- Purpose: last gear of a robot vacuum's wheel drive, fixed on the wheel's axle.
- Needed: 200,000 a year, two in each robot.
- Datum: outer face of the axle's collar; positions along the axle, outward.
- Axle: steel, 4.95 mm, knurled under the gear; the collar is 6.6 mm across.
- Driving pinion: acetal, 13 teeth, module 0.6, profile shift +0.3, 17.1 mm from the axle, teeth from 3.0 to 8.6 mm.
- Reduction from the pinion: 3.4 to 1.
- A bearing pillow begins at 8.8 mm at its top, 4 mm above the axle, and leans 0.6 degrees toward the gear on its way down: 8.7 mm at 4.4 mm below the axle. The case's floor lies 14.4 mm below the axle.
- Torque: 35 mN m running at 78 rpm, 0.12 N m at a stall, both ways.
- Greased, closed case. It must be placed without measuring.

A reduction of 3.4 from 13 teeth asks for 44, and (13 + 44) x 0.3 gives the 17.1 mm between shafts. A shift of -0.3 balances the pinion's +0.3. It also brings the tip radius down to 13.6 mm, which clears the floor by 0.8 mm.

Nylon against an acetal pinion wears less than either plastic against itself. Moulding gives teeth, hub and bore in one shot.

The teeth are 4.5 mm wide and lie inside the pinion's 5.6 mm, so a small end float does not narrow the contact. A stall puts 0.12 N m / 13.2 mm = 9 N on a tooth, roughly 10 MPa at its root.

The hub is 8.6 mm long, for grip on the knurl, with a bore of 4.90 mm. It is pressed on until it meets the collar, which sets its place and leaves 0.1 mm before the pillow at the hub's lower edge, where the pillow leans nearest. Behind the rim the disc is cored to a 1.6 mm web.

CAD program (FreeCAD, mm):

```python
"""Axle gear. z = 0 is the teeth's inner face, 3.5 mm outward of the collar's face, and z points outward.

AXLE_GEAR_X counts from the robot's middle: collar's face, the teeth's two faces, the hub's outer end.
"""

import math
import FreeCAD as App
import Part
from FreeCAD import Vector

THIN = 1.6  # web
DRAFT = 1
TIGHT = 0.05
AXLE_D = 4.95
MODULE, BACKLASH, PRESSURE_ANGLE = 0.6, 0.12, 20
AXLE_TEETH = 44
SHIFT = 0.3
AXLE_GEAR_X = (81, 84.5, 89, 89.6)


def lean(height, draft=DRAFT):
    return height * math.tan(math.radians(draft))


def rod(x, y, z0, z1, d, draft=0):
    """A round post or hole, d across at z0."""
    base, way, height = Vector(x, y, z0), Vector(0, 0, z1 - z0), abs(z1 - z0)
    if draft:
        return Part.makeCone(d / 2, d / 2 - lean(height, draft), height, base, way)
    return Part.makeCylinder(d / 2, height, base, way)


def bore(z0, z1, d, lead=0.3):
    """A hole from z0 to z1, with a lead-in chamfer at z0."""
    way = math.copysign(lead, z1 - z0)
    profile = [(0, z0), (d / 2 + lead, z0), (d / 2, z0 + way), (d / 2, z1), (0, z1), (0, z0)]
    outline = Part.makePolygon([Vector(r, 0, z) for r, z in profile])
    return Part.Face(outline).revolve(Vector(0, 0, 0), Vector(0, 0, 1), 360)


def involute(module, teeth, shift=0.0):
    """A spur gear's outline with a tooth on +x; each flank is an arc through three points of its involute."""
    pitch, angle = module * teeth / 2, math.radians(PRESSURE_ANGLE)
    base, root, tip = pitch * math.cos(angle), pitch - module * (1.25 - shift), pitch + module * (1 + shift)

    def unroll(a):
        return math.tan(a) - a

    def half(r):
        thickness = module * (math.pi / 2 + 2 * shift * math.tan(angle)) - BACKLASH / 2
        return thickness / (2 * pitch) + unroll(angle) - unroll(math.acos(min(base / r, 1)))

    def at(r, way, k):
        a = 2 * math.pi * k / teeth + way * half(r)
        return Vector(r * math.cos(a), r * math.sin(a), 0)

    start = max(base, root)
    radii, edges = (start, (start + tip) / 2, tip), []
    for k in range(teeth):
        if root < base:
            edges.append(Part.LineSegment(at(root, -1, k), at(base, -1, k)).toShape())
        edges.append(Part.Arc(*[at(r, -1, k) for r in radii]).toShape())
        edges.append(Part.LineSegment(at(tip, -1, k), at(tip, 1, k)).toShape())
        edges.append(Part.Arc(*[at(r, 1, k) for r in radii[::-1]]).toShape())
        if root < base:
            edges.append(Part.LineSegment(at(base, 1, k), at(root, 1, k)).toShape())
        edges.append(Part.LineSegment(at(root, 1, k), at(root, -1, k + 1)).toShape())
    return Part.Face(Part.Wire(edges))


start, face, back, end = [x - AXLE_GEAR_X[1] for x in AXLE_GEAR_X]
gear = involute(MODULE, AXLE_TEETH, -SHIFT).extrude(Vector(0, 0, back))
gear = gear.cut(rod(0, 0, face, back - THIN, MODULE * AXLE_TEETH - 5.5))
gear = gear.fuse(rod(0, 0, back - THIN, start, AXLE_D + 3.8, DRAFT))
gear = gear.fuse(rod(0, 0, back, end, AXLE_D + 3.8)).removeSplitter()
gear = gear.cut(bore(start, end, AXLE_D - TIGHT)).removeSplitter()

result = gear
Part.show(result)
```
